- Lays a sealing strip back onto its module as the carriage moves on.
- It hangs in the end of the carriage's hood, in a recess 51.8 mm wide, with its ceiling 3.5 mm above the module's top face.
- Two 2 mm plastic pegs, 36 mm apart, come down from that ceiling. They are melted into heads 3.6 mm across and 0.8 thick, 1.8 mm below it.
- The strip is stainless steel, 50 wide and 0.15 thick. It begins to rise, on a 40 mm radius, 0.5 mm inward of the shoe's middle.
- Two magnet strips in the module's top face, 3 mm wide and 46 mm apart, hold the strip down where it lies flat.
- Slides along the strip at up to 500 mm/s, dry.
- Yearly number: 1,200.

Dry sliding on steel points to acetal, which needs no grease and won't scratch the strip. At 1,200 a year a small mould is worth its price.

The shoe is a bar 51 × 6 mm and 2.9 mm high. It spans the whole strip, so neither edge can lift past it. Its underside stays 0.45 mm above the flat strip: it pushes down only where the strip tries to rise, and doesn't drag along the rest. The magnets draw the strip down the last 0.45 mm. Both long lower edges are rounded to 1 mm, because the strip runs under them in both directions of travel.

The peg holes are stepped. They are 2.4 mm for the shank and 3.8 mm for the melted head, which sits 1.1 mm deep. A 0.8 mm head then stays 0.3 mm above the shoe's underside, out of the strip's way. The sides have 1° of draft.

CAD program (CadQuery, mm):

```python
"""Strip shoe.

z is up from the module's underside; the module's top face is at z = 64.
"""

import cadquery as cq

COVER_PLAY = 0.2
DRAFT = 1
SHOE_W, SHOE_L, SHOE_Z = 51, 6, (64.6, 67.5)
PEG_X = 18
PEG_D = 2
PEG_L = 1.8
PEG_HEAD = 3.6

drop = SHOE_Z[1] - SHOE_Z[0]
part = (
    cq.Workplane("XY", origin=(0, 0, SHOE_Z[1]))
    .rect(SHOE_W, SHOE_L)
    .extrude(-drop, taper=DRAFT)
)
part = part.faces("<Z").edges("<Y or >Y").fillet(1)

mouths = [(x, 0) for x in (-PEG_X, PEG_X)]
result = (
    part.faces("<Z")
    .workplane(origin=(0, 0, SHOE_Z[0]))
    .pushPoints(mouths)
    .cboreHole(PEG_D + 2 * COVER_PLAY, PEG_HEAD + COVER_PLAY, drop - PEG_L)
)
```
